A drone's lower motor hangs upside down from a plate that closes the bottom of its pod. The motor is 55 mm in diameter, takes four M3 screws on a 25 mm circle, and has its leads 10 mm off centre. Its base has eight openings, 11 × 5 mm, at a radius of 21 mm. The pod's end is 69 mm in diameter, with four M3 threads on a 62 mm circle, in line with the motor's. Lamps on a 1 mm board, which is clamped between pod and plate and has a 36 mm hole in its middle, shine downward at a radius of 30.2 mm, in four groups midway between the screws. A clear ring slips over the plate's edge from the motor's side and covers 1.5 mm of it. Any water in the pod must drain, and air must get in. The rotor gives up to 36 N and 1.07 N m. Yearly need: 600.

Aluminium 6061-T6, 3 mm thick and 69 mm across, carries the motor on one face and closes the pod with the other. It has openings and recesses at two depths, so it is milled, then tumbled and anodised. The lift pushes it up against the pod, so the outer screws don't carry it.

Four curved windows, 4.6 mm wide, follow the lamps' radius. Their inner edge is at 27.9 mm, 0.4 mm outside the motor. They span 52° between end centres and so stay clear of the screws.

A central slot of 44 × 9 mm passes the motor's leads and lies between its screws. With two 12 mm holes beside it, it also drains the pod and lets air in, by way of the openings in the motor's base. Four recesses in the rim, 14 mm wide, open into the windows from the side. They are 1.4 mm deep from the pod's side, so the ring's 1.5 mm lap leaves them open.

The model, in build123d:

```python
"""Motor plate, drawn upside down: the motor's face is z = 0 and looks up. Its windows let the lamps' light out, and its holes drain the pod."""

from build123d import *

FLANGE_D = 69
PLATE_T, PLATE_CHAMFER, PLATE_CIRCLE, MOTOR_CIRCLE = 3, 0.6, 62, 25  # motor base: four M3 on a 25 circle
WINDOW_R = 30.2
WINDOW_W = 4.6
WINDOW_ARC = 52
PLATE_VENT = (14, 1.4)
AIR_HOLE = (18.5, 12)
CLEAR = {2: 2.4, 3: 3.4, 4: 4.5}
HIGH = (Align.CENTER, Align.CENTER, Align.MAX)


def plate_blank():
    """The disc with its screw holes, and with the vents in its rim on the pod's side."""
    with BuildPart() as plate:
        Cylinder(FLANGE_D / 2, PLATE_T, align=HIGH)
        chamfer(plate.edges().filter_by(GeomType.CIRCLE).sort_by(Axis.Z)[-1], PLATE_CHAMFER)
        for circle in (PLATE_CIRCLE, MOTOR_CIRCLE):
            with PolarLocations(circle / 2, 4, 45):
                Cylinder(CLEAR[3] / 2, PLATE_T, align=HIGH, mode=Mode.SUBTRACT)
        with BuildSketch(Plane.XY.offset(-PLATE_T)):
            with PolarLocations(WINDOW_R - 1.5, 4):
                RectangleRounded(10, PLATE_VENT[0], 1.5, align=(Align.MIN, Align.CENTER))
        extrude(amount=PLATE_VENT[1], mode=Mode.SUBTRACT)
    return plate.part


blank = plate_blank()
with BuildPart() as plate:
    add(blank)
    with BuildSketch():
        for k in range(4):
            SlotArc(Edge.make_circle(WINDOW_R, start_angle=90 * k - WINDOW_ARC / 2, end_angle=90 * k + WINDOW_ARC / 2), WINDOW_W)
        SlotOverall(44, 9, rotation=90)
        with GridLocations(2 * AIR_HOLE[0], 0, 2, 1):
            Circle(AIR_HOLE[1] / 2)
    extrude(amount=-PLATE_T, mode=Mode.SUBTRACT)

result = plate.part
```
